- Joins a drone's leg to the middle of its landing skid.
- Datum: where the two axes cross. The skid is a level 25 mm tube, the leg another, square to it and leaning 30 degrees from the vertical.
- The skid is bowed: each half droops 0.6 degrees from a short bend in the middle. The part must slide to the middle from one end.
- Below go a 3 mm rubber pad and a 2 mm runner. With the skid's axis 32 mm above the floor, the runner must clear it by 12 mm.
- The runner is held by two M3 screws on the outer flank, 18 mm apart and 11.5 mm up the leg from the datum.
- Loads: 1.1 kN upward in a hard landing; 60 N m when one skid end touches first.
- Both tubes must be held in place while any glue cures.
- 200 a year.

Two crossed sockets in one block hold both tubes. At 200 a year I mill it from 6061 and bond the tubes in.

The skid's seat is 25.35 mm, loose enough to pass the bend; an M3 set screw in the outer flank fixes it during curing. The leg's socket is closer, 25.15 mm, and 35.5 mm deep, to resist the 60 N m. Its wall is 2.9 mm.

A lug on the inner side of the socket is split by a 1.5 mm saw cut, and an M4 screw pinches it round the leg. It holds while the glue cures and backs the bond up afterwards. The cut is made with a standard 80 mm saw, centred 51 mm from the leg's axis. Its centre runs 23 mm beyond the lug's end, where collars of about 34 mm on its 22 mm arbor need 17 mm, and it cuts through the socket's wall over the upper 25 mm. A 50 mm saw that reaches as far in would run only 8 mm beyond the lug's end, and the collars on its 13 mm arbor would hit the lug.

The underside is cut flat at 60 degrees to the leg, so it lies level on its pad. It is 14.2 mm below the axis: with pad and runner that makes 19.2 mm, and 12.8 mm stay free. The wall under the skid is then 1.5 mm at its thinnest.

The runner's threads are 5 mm deep and end before they reach the skid's bore.

CAD program (CadQuery, mm):

```python
"""Skid tee. The skid lies along y and the leg along z. Both are bonded in; the set screw and the slit lug hold them while the glue cures, and after."""

import cadquery as cq

SIDES = (1, -1)
M3 = 3
M3_CORE = 2.5
M4 = 4
M4_CLEAR = 4.5
LEG_LEAN = 30
TEE_W, TEE_SOCKET_D, TEE_H, TEE_BLEND = 32, 31, 50, 6.5
TEE_FLOOR, TEE_BORE, SKID_SEAT = 14.5, 25.15, 25.35  # the seat passes along the bowed skid
TEE_SOLE = 14.2
SHOE_SCREWS, SHOE_THREAD, SHOE_HOLE = [(side * 9, 11.5) for side in SIDES], 5, 6.5  # y and z on the tee's outer flank
LUG_W, LUG_X, LUG_Z, LUG_R = 16, 22, 40, 6
SLIT_W, SLIT_SAW_D, SLIT_SAW_X, SLIT_END = 1.5, 80, 51, 36  # the saw's arbor and collars pass outside the lug


def tee_side():
    """The tee seen along the skid: a round foot with a level sole, the socket and the lug."""
    half = TEE_W / 2
    side = (
        cq.Workplane("XZ")
        .moveTo(-half, 0)
        .lineTo(-half, TEE_H)
        .lineTo(LUG_X + LUG_R, TEE_H)
        .lineTo(LUG_X + LUG_R, LUG_Z - LUG_R)
        .lineTo(half, LUG_Z - LUG_R)
        .lineTo(half, 0)
        .threePointArc((0, -half), (-half, 0))
        .close()
        .extrude(half, both=True)
    )
    side = side.edges("|Y").edges(">X").fillet(LUG_R - 1)
    side = (
        side.edges("|Y")
        .edges(cq.selectors.NearestToPointSelector((half, 0, LUG_Z - LUG_R)))
        .fillet(TEE_BLEND)
    )
    sole = (
        cq.Workplane("XY")
        .box(half, 2 * TEE_W, TEE_W, centered=(False, True, True))
        .translate((TEE_SOLE, 0, 0))
        .rotate((0, 0, 0), (0, 1, 0), 90 - LEG_LEAN)
    )
    return side.cut(sole)


def tee_top():
    """The tee seen along the leg: the socket, blended into the lug."""
    plane = cq.Workplane("XY", origin=(0, 0, TEE_W / 2))
    lug = plane.box(LUG_X + LUG_R + 1, LUG_W, TEE_H, centered=(False, True, False))
    return (
        plane.circle(TEE_SOCKET_D / 2)
        .extrude(TEE_H)
        .union(lug)
        .edges("|Z")
        .edges("<X")
        .fillet(TEE_BLEND)
    )


around_socket = (
    cq.Workplane("XY", origin=(0, 0, TEE_W / 2))
    .rect(2 * TEE_H, 2 * TEE_H)
    .extrude(TEE_H)
    .cut(tee_top())
)
skid_seat = cq.Workplane("XZ").circle(SKID_SEAT / 2).extrude(TEE_W / 2, both=True)
leg_bore = cq.Workplane("XY", origin=(0, 0, TEE_FLOOR)).circle(TEE_BORE / 2).extrude(TEE_H)
slit = (
    cq.Workplane("XZ")
    .center(SLIT_SAW_X, SLIT_END + TEE_H / 2)
    .slot2D(TEE_H + SLIT_SAW_D, SLIT_SAW_D, 90)
    .extrude(SLIT_W / 2, both=True)
)
lug_axis = cq.Workplane("XZ", origin=(LUG_X, 0, LUG_Z))
lug_thread = lug_axis.circle(M4 / 2).extrude(LUG_W / 2, both=True)
lug_clearance = lug_axis.circle(M4_CLEAR / 2).extrude(-LUG_W)
set_screw = cq.Workplane("YZ").circle(M3 / 2).extrude(-TEE_W)
flank = cq.Workplane("YZ", origin=(-TEE_W / 2, 0, 0))
shoe_holes = flank.pushPoints(SHOE_SCREWS).circle(M3_CORE / 2).extrude(SHOE_HOLE)
shoe_threads = flank.pushPoints(SHOE_SCREWS).circle(M3 / 2).extrude(SHOE_THREAD)

result = (
    tee_side()
    .cut(around_socket)
    .cut(skid_seat)
    .cut(leg_bore)
    .cut(slit)
    .cut(lug_thread)
    .cut(lug_clearance)
    .cut(set_screw)
    .cut(shoe_holes)
    .cut(shoe_threads)
)
```
